Job: keep a ball-rail carriage from running off its rail, and at the upper end also hold the end switch. One design for both ends, six per printer, 1,800 a year.

The rail is 12 mm wide and 8 mm high and lies on the 20 mm wide face of a tower. A 6.2 mm slot for M3 nuts runs along the middle of that face and continues past the rail. Datum: the rail's end. The bearing block is 27 mm wide, and its underside is 3 mm above the tower's face. It must stop 5.5 mm short of the datum.

The switch is held by two M2 screws 9.5 mm apart across the rail's line, 3.4 mm beyond the datum.

If the switch fails, the motor pushes the block against the stop with up to 63 N. The rail's cut length varies, so the stop must follow it.

A flat plate can do all of this if it is thicker than the 3 mm gap under the block. I use 5 mm acrylic, laser-cut to 20 x 20 mm, which catches the block by 2 mm.

A notch 12.3 mm wide and 5.5 mm deep straddles the rail. Its floor is slid against the rail's end, so the stop follows whatever length was cut, and the two legs meet the block 5.5 mm inside. Each leg is 3.85 mm wide. Together they offer 15 mm², so 63 N makes about 4 MPa.

One M3 screw, 15.5 mm from the legs' ends, clamps the plate to a nut in the tower's slot. Two holes tapped M2 take the switch.

The push is away from the rail, so only the clamped screw's friction resists it. At a coefficient of 0.15 that takes 420 N of clamping, which must be tested in acrylic.

CAD program (build123d, mm):

```python
"""Rail stop."""

from build123d import *

CLEAR = {3: 3.4, 4: 4.5, 5: 5.5, 8: 9}  # clearance holes
DECK_T = 5
RAIL_W = 12
STOP_SIDE, STOP_NOTCH, STOP_SWITCH, STOP_SCREW = 20, 5.5, 8.9, 15.5  # heights from the ends of its legs
SWITCH_PITCH = 9.5

with BuildPart() as stop:
    with BuildSketch() as outline:
        Rectangle(STOP_SIDE, STOP_SIDE, align=(Align.CENTER, Align.MIN))
        fillet(outline.vertices().group_by(Axis.Y)[-1], 1.5)
        Rectangle(RAIL_W + 0.3, 2 * STOP_NOTCH, mode=Mode.SUBTRACT)
    extrude(amount=DECK_T)
    with Locations((0, STOP_SCREW)):
        Hole(CLEAR[3] / 2)
    with Locations((-SWITCH_PITCH / 2, STOP_SWITCH), (SWITCH_PITCH / 2, STOP_SWITCH)):
        Hole(1)  # M2

result = stop.part
```
